A shaft seal in a truck pump is kept in place by a stack of rings in a 72 mm bore, and this part fills the stack's front. Measured from the pump's mounting face into the bore, a circlip with a 67.4 inside ends at 1, and the seal's retainer, 71.9 outside with a 40 bore, begins at 20. The 32 shaft turns in the middle and must not be touched. Oil at up to 5 bar behind the seal pushes the stack forward with about 660 N. The fitter takes the part out whenever the seal is changed. 3,000 a year are wanted.

This is a plain distance ring under a small, steady push, so free-cutting steel turned from tube is enough, with zinc against rust.

It is 19 long, which fills the space from circlip to retainer. The outside is 71.9: 0.1 of play lets it slide out by hand for a seal change. The bore is 61. That gives a wall of about 5.5, which reaches well inside the circlip's 67.4 edge, and leaves 14.5 all round the shaft.

After the 0.5 chamfers the ring touches the circlip between 67.4 and 70.9, or 380 mm². At 660 N that is under 2 MPa, so the steel needs no hardening. All edges are chamfered, so the ring can go in either way round.

The part in OpenSCAD (millimetres):

```openscad
// Spacer. Z = 0 is its front end, which lies 1 inside the pump's mounting face.

$fn = 192;

EDGE = 0.5;
FIT = 0.1;
MOUTH_D = 72;
SPACER_L = 19;
SPACER_BORE = 61;

outside = MOUTH_D - FIT;
inside = SPACER_BORE;
length = SPACER_L;
edge = EDGE;

// Not used by the ring below: a like section, but with chamfer legs of only about 0.29.
module section() {
    translate([inside / 2, 0])
        offset(delta = edge, chamfer = true)
            offset(delta = -edge)
                square([(outside - inside) / 2, length]);
}

// Chamfered corners are drawn as points, so each leg is exactly one edge long.
module ring(r1, r2, h, c) {
    rotate_extrude()
        polygon([
            [r1 + c, 0], [r2 - c, 0], [r2, c], [r2, h - c],
            [r2 - c, h], [r1 + c, h], [r1, h - c], [r1, c]
        ]);
}

ring(inside / 2, outside / 2, length, edge);
```
